An overhead switch unit hangs from a busway by clamps at its corners. Design the clamp's moving piece for two diagonally opposite corners. Datum: axis of its M5 screw, heights measured down from the underside of the fixed housing.

- The screw hangs captive in the housing, a 2 mm plate, and is turned from the front. This piece must carry the thread, with no loose nut.
- The busway flange is gripped from behind, 26 mm down, 28 mm from the screw and, seen from the front with the flange at the bottom, 12.5 mm to its right.
- On the opposite side, 14 mm from the screw, the housing has a 6.5 x 4 mm slot.
- Screw tightened to 2 Nm, a pull of about 2,000 N; at least 500 N wanted at the flange.
- Slackened 7 mm, the piece must swing 75° anticlockwise, seen from the front, and then reach no more than 12 mm from the screw towards the flange.
- 6,000 a year; indoors.

A strap clamp suits a screw that stands between the flange and a fixed housing. The heel, 14 mm from the screw, pushes up on the housing; the toe, 28 mm away, gets 2,000 x 14/42 = 670 N.

The piece is 4 mm S355, laser cut and folded three times: up to the heel, down to the flange's level, and out to a toe 15 mm wide. A weld nut sits under a 7 mm hole, and zinc follows welding. The sheet is thick for an M5 weld nut, so the welding is set on trial pieces.

A tongue, 6 mm wide and 5 mm high, enters the housing's slot and stops the hook from turning as it tightens. After 7 mm of slackening it hangs 2 mm below the housing, and the hook is free to swing. The tongue is as thick as the sheet and would have no play in a 4 mm slot, so the housing's designer is asked to make the slot 6.5 x 5 mm, on the same centre.

The weak place is the section through the screw hole, and it sets the sheet's thickness. In 3 mm sheet, 670 N x 28 mm over 30 mm³ is about 625 MPa, less what the welded nut carries. That is far past the yield of 355 MPa. Even fully yielded, such a plate alone carries 355 MPa x 45 mm³ = 16 Nm of the 18.8 Nm, so unless the nut's welds bear the rest, the hook doesn't just bed in: it folds at about 1.7 Nm on the screw. In 4 mm sheet the stress is 18,760 Nmm over 53.3 mm³, about 352 MPa, only just under yield. That needs a test, and a torque limit for the fitter.

The part in OpenSCAD (millimetres):

```openscad
// Left clamp hook, about the axis of its screw; the flange lies toward -y.
// The toe grips at z = 3 and z runs up; the housing's underside is at z = 29.

$fn = 96;

M5_COLLAR = 7;
HOUSING_Z = 29;
HOOK_T = 4;  // needs a slot 5 wide in the housing
HOOK_Z = 22;
GRIP_Z = 3;
HEEL = 14;
TONGUE = [6, 5];

hand = -1;

foot = HOOK_Z - HOOK_T / 2;
toe = GRIP_Z - HOOK_T / 2;
wide = TONGUE.x;
high = TONGUE.y;
tongue_chamfer = 1.5;
eps = 0.01;

// The foot narrows 0.5 short of the bends at its two ends.
plan = [
    [-20, -34], [-5, -34], [-5, -13], [4, -13], [7, -10], [7, 5.5],
    [5.5, 7.5], [5.5, 20], [-5.5, 20], [-5.5, 7.5], [-20, 7.5]
];

function unit(v) = v / norm(v);
function left(v) = [-v.y, v.x];

// Points along one bend of centre line radius r, each with its left normal.
function bend(a, corner, b, r) =
    let (
        before = unit(corner - a),
        after = unit(b - corner),
        turn = atan2(cross(before, after), before * after),
        setback = r * tan(abs(turn) / 2),
        centre = corner - before * setback + sign(turn) * r * left(before),
        steps = ceil($fn * abs(turn) / 360)
    )
    [for (i = [0:steps])
        let (
            angle = turn * i / steps,
            normal = cos(angle) * left(before) - sin(angle) * before
        )
        [centre - sign(turn) * r * normal, normal]];

// Section of sheet t thick along a centre line; radii holds the inner radius of each bend.
module bent(points, t, radii) {
    last = len(points) - 1;
    line = [
        [points[0], left(unit(points[1] - points[0]))],
        for (i = [1:last - 1])
            each bend(points[i - 1], points[i], points[i + 1], radii[i - 1] + t / 2),
        [points[last], left(unit(points[last] - points[last - 1]))]
    ];
    polygon([
        for (p = line) p[0] + p[1] * t / 2,
        for (i = [len(line) - 1:-1:0]) line[i][0] - line[i][1] * t / 2
    ]);
}

module hook() {
    intersection() {
        rotate([90, 0, 90])
            linear_extrude(40, center = true)
                bent([[HEEL, HOUSING_Z], [HEEL, foot], [-19.5, foot], [-19.5, toe], [-33, toe]],
                     HOOK_T, [HOOK_T, HOOK_T, 4]);
        translate([0, 0, -HOOK_T])
            linear_extrude(HOUSING_Z + HOOK_T)
                polygon([for (p = plan) [hand * p.x, p.y]]);
    }
}

module tongue() {
    top = HOUSING_Z + high;
    translate([0, HEEL, 0])
        rotate([90, 0, 0])
            linear_extrude(HOOK_T, center = true)
                polygon([
                    [-wide / 2, HOUSING_Z - eps],
                    [wide / 2, HOUSING_Z - eps],
                    [wide / 2, top - tongue_chamfer],
                    [wide / 2 - tongue_chamfer, top],
                    [-wide / 2 + tongue_chamfer, top],
                    [-wide / 2, top - tongue_chamfer]
                ]);
}

difference() {
    union() {
        hook();
        tongue();
    }
    translate([0, 0, HOOK_Z - HOOK_T - eps])
        cylinder(h = HOOK_T + 2 * eps, d = M5_COLLAR);
}
```
